- Leads current from a clamped cabinet wire to the soldered end of a transformer winding.
- Datum: u outward from the terminal rail's face, h up from its top edge.
- Clamp: an M3 screw at u 8.7 stands on the bar at h 0.6. A cage spanning u 5.7 to 11.7, with a window 4 mm wide, pulls the wire up against the bar's underside with 1,200 N.
- Wire: enters from the front through a plastic throat whose roof is at h -0.4. The plastic must not take the clamping force.
- Housing: a pocket 6.5 mm wide holds the bar sideways; its underside is at h -10.2.
- Winding end: wire up to 1.33 mm thick, rising from below. It is hooked on and soldered from the front, above h -21.
- Current 3.5 A; next pole 8 mm away. A cover, snapped on after soldering, puts a plastic fin 0.9 mm thick between neighbouring lugs.
- 36,000 a year.

Brass C260 conducts, bends and solders well once tinned. I stamp it from 1.2 mm strip and bend it to a C: contact on top, solder lug below, both facing forward.

With its top at h 0.6, the underside lies at h -0.6, 0.2 mm below the throat's roof, so the wire meets metal first. The contact is 3.4 mm wide, to pass the cage's 4 mm window. It is flat from u 5.3 to 11.9, the whole length of the cage. The tip turns up 45°, so an entering wire slides under it.

Shoulders 6.1 mm wide on the upright part locate the bar in the 6.5 mm pocket. Below them the tail narrows to 2.4 mm, which leaves 5.6 mm to the next tail. The wider lugs come within 4.1 mm of each other, so there the cover's fin has to part them. The tail's 2.9 mm² carry 3.5 A at 1.2 A/mm².

The lug is 3.9 x 5 mm at h -13.7. Its eye of 1.5 x 2.5 mm lets the thickest wire hook in before soldering.

The model, in build123d:

```python
"""Current bar."""

from math import cos, radians, sin
from build123d import *

BAR_T = 1.2
BAR_W = 3.4
BAR_BEND_R = 1
BAR_U = 3.7
TIP_U, TIP_L, TIP_ANGLE = 12.6, 3, 45  # the bar's tip turns up and rests above the throat
SHOULDER_W, SHOULDER_H, SHOULDER_R = 6.1, (-6.5, -2.5), 0.5
TAIL_W, TAIL_H, TAIL_U = 2.4, -13.7, 12.5
LUG_W, LUG_L, EYE_W, EYE_L = 3.9, 5, 1.5, 2.5  # the winding's end is hooked through the eye before it is soldered
BAR_LINE = [(-TAIL_U, TAIL_H), (-BAR_U, TAIL_H), (-BAR_U, 0), (-TIP_U, 0),
            (-TIP_U - TIP_L * cos(radians(TIP_ANGLE)), TIP_L * sin(radians(TIP_ANGLE)))]
FROM_BELOW = (Align.CENTER, Align.MIN)


def bent_section(line, thickness, radius):
    """Section of a strip that follows a middle line, with an inside bend radius."""
    with BuildSketch() as section:
        with BuildLine():
            FilletPolyline(*line, radius=radius + thickness / 2)
        trace(line_width=thickness)
    return section.sketch


with BuildPart() as bar:
    with BuildSketch(Plane.YZ):
        add(bent_section(BAR_LINE, BAR_T, BAR_BEND_R))
    extrude(amount=SHOULDER_W / 2, both=True)
    with BuildSketch(Plane.XZ) as outline:
        for width, low, high in ((TAIL_W, TAIL_H - BAR_T, SHOULDER_H[0]), (SHOULDER_W, *SHOULDER_H), (BAR_W, SHOULDER_H[1], TIP_L)):
            with Locations((0, low)):
                Rectangle(width, high - low, align=FROM_BELOW)
        fillet(outline.vertices().filter_by_position(Axis.Y, TAIL_H, 0), SHOULDER_R)
    extrude(amount=TIP_U + TIP_L, mode=Mode.INTERSECT)
    with BuildSketch(Plane.XY.offset(TAIL_H)), Locations((0, LUG_L / 2 - TAIL_U)):
        RectangleRounded(LUG_W, LUG_L, SHOULDER_R)
    extrude(amount=BAR_T / 2, both=True)
    with BuildSketch(Plane.XY.offset(TAIL_H)), Locations((0, LUG_L / 2 - TAIL_U)):
        SlotOverall(EYE_L, EYE_W, rotation=90)
    extrude(amount=BAR_T, both=True, mode=Mode.SUBTRACT)

result = bar.part
```
